- Job: carries the steered front wheel of a small three-wheeled sweeper ahead of its main frame. One stands on each side.
- Datum: X forward from the rear axle, Z up from the floor. The rail's middle line lies 200 mm from the vehicle's.
- Rear: welded to the front face of a cross member at x = 760, which spans z = 200 to 260.
- Front: a second cross member, x = 1150 to 1190 and just as high, is welded to the inner side, 180 mm from the middle line.
- On top, at z = 260: a steering bridge with a 6 mm edge along x = 904 to 1122, and a 25 mm square post at x = 1160.
- Load: 3,300 N upward at x = 1000, from a 2.5 g bump.
- Outdoors, with road spray.
- 200 a year.

This is a short cantilever with welded neighbours on three sides, so I want flat faces and a closed section. A rectangular tube of S235, 60 x 40 x 3, gives both. Its 60 mm height matches the two cross members, so tops and bottoms run flush.

The load stands 240 mm ahead of the root: 3,300 N x 0.24 m = 790 N m. With the tube's rounded corners the section modulus is 8,460 mm³, so the root sees 93 MPa against a yield of 235. The 40 mm width puts the rail's inner face at 180 mm, where the front cross member ends, and leaves the bridge's thin edge a broad face to weld to.

The piece is sawn square at both ends, 430 mm long. It has no holes, since everything on it is welded, and nothing weakens the root. Powder coating follows once the frame is welded. It hardly reaches inside the tube, and an open front end would let in road spray through 54 x 34 mm, so the rail would rust from within. A push-in plastic plug for 60 x 40 x 3 tube closes that end, and is fitted after coating. The front cross member's weld is ground flush with the sawn end, so that the plug's head sits flat. The weld at the root runs all round and closes the rear.

The part in build123d (millimetres):

```python
"""Front rail. X runs from the rear axle; Y and Z start at the middle of the tube, 200 mm beside the vehicle's middle line and 230 mm above the floor."""

import math
from build123d import *

def outline(corners, inset=0.0):
    """A face in XY through corners (u, v) or (u, v, radius), moved in all round by inset."""
    points, ends = [Vector(c[0], c[1]) for c in corners], []
    way = math.copysign(1, sum(points[k - 1].cross(p).Z for k, p in enumerate(points)))
    for k, (p, c) in enumerate(zip(points, corners)):
        a, b = (p - points[k - 1]).normalized(), (points[(k + 1) % len(points)] - p).normalized()
        turn = math.atan2(a.cross(b).Z, a.dot(b))
        na, nb = (Vector(-v.Y, v.X) * way for v in (a, b))
        p = p + (na + nb) * (inset / (1 + na.dot(nb)))
        radius = c[2] - inset * math.copysign(1, turn * way) if len(c) > 2 and c[2] else 0
        reach = max(radius, 0) * math.tan(abs(turn) / 2)
        ends.append((p - a * reach, a, p + b * reach))
    edges = []
    for k, (start, heading, end) in enumerate(ends):
        if (start - ends[k - 1][2]).length > 1e-6:
            edges.append(Edge.make_line(ends[k - 1][2], start))
        if (end - start).length > 1e-6:
            edges.append(Edge.make_tangent_arc(start, heading, end))
    face = Face(Wire(edges))
    return face if face.normal_at().Z > 0 else -face


def pad(u, v, wide, high, radius=0):
    return outline([(u + i * wide / 2, v + j * high / 2, radius) for i, j in ((-1, -1), (1, -1), (1, 1), (-1, 1))])


RAIL_LOW = 200
RAIL_TOP = 260
RAIL_W = 40
RAIL_WALL = 3
RAIL_FRONT = 760
FRONT_END = 1190


def plate(face, plane, start, end, mode=Mode.ADD):
    """Extrudes a sketch from start to end along the plane's normal."""
    extrude(plane.offset(start) * face, end - start, dir=plane.z_dir, mode=mode)


def tube(wide, high, wall, u=0, v=0):
    return pad(u, v, wide, high, 2 * wall).cut(pad(u, v, wide - 2 * wall, high - 2 * wall, wall)).face()


RAIL_H = RAIL_TOP - RAIL_LOW

with BuildPart() as part:
    plate(tube(RAIL_W, RAIL_H, RAIL_WALL), Plane.YZ, RAIL_FRONT, FRONT_END)  # a push-in plug closes the front end after coating

result = part.part
```
